Inside a robot's spring balancer, the innermost compression spring is slender and could bow sideways. Please design what keeps it straight.

The spring is 98 mm outside with 12 mm wire, so 74 mm inside, and works between 553 and 275 mm long. It stands on a fixed steel head, which has a central spigot 63.8 mm across and 20 mm long to carry your part. The spigot rises from a step 73 mm across, which centres the spring's end coil. A 32 mm rod slides through the centre. At the solid stop, the moving piston comes to 263 mm from the face at the spigot's root. The can is closed and greased. The part carries only the spring's side rub. Yearly need: 200.

At 553 mm the spring is 6.4 times as long as its mean diameter of 86 mm, enough to bow under load. A tube inside it is the simplest cure, and leaves the rod free.

Standard S355 tube of 70 x 3 mm suits both neighbours. Its 64 mm bore goes over the 63.8 mm spigot, and it is welded at the root. The bead must stay within the 73 mm step, 1.5 mm out from the tube, or it fouls the spring's end coil; for side rub alone, so small a weld is ample. Outside, it leaves 2 mm a side to the spring: close enough to hold it, loose enough not to drag. The rod has 16 mm of air all round.

The length is 260 mm, as much as the piston allows; 3 mm is left at the solid stop. When the spring is compressed and pushes hardest, the tube supports nearly all of it.

The tube is sawn to length. Its bore can come some tenths under size, and the spigot leaves only 0.2 mm, so a tight tube is bored to 64 mm over the first 21 mm.

The free end's outer edge is rounded to 1 mm before the tube is welded on. The coils slide over it at every stroke, and a sharp edge could score them.

The grease in the can protects the tube, so it needs no coating.

The part in CadQuery (millimetres):

```python
"""Spring guide."""

import cadquery as cq

SPRING_GUIDE = (70, 3, 260)
END_RADIUS = 1  # round the free end, which the coils slide over
GUIDE_BORE = SPRING_GUIDE[0] - 2 * SPRING_GUIDE[1]
outside = SPRING_GUIDE[0]
high = SPRING_GUIDE[2]

result = (
    cq.Workplane("XY")
    .circle(outside / 2)
    .circle(GUIDE_BORE / 2)
    .extrude(high)
    .faces("<Z")
    .edges(cq.selectors.RadiusNthSelector(-1))
    .fillet(END_RADIUS)  # the free end lies on z = 0
)
```
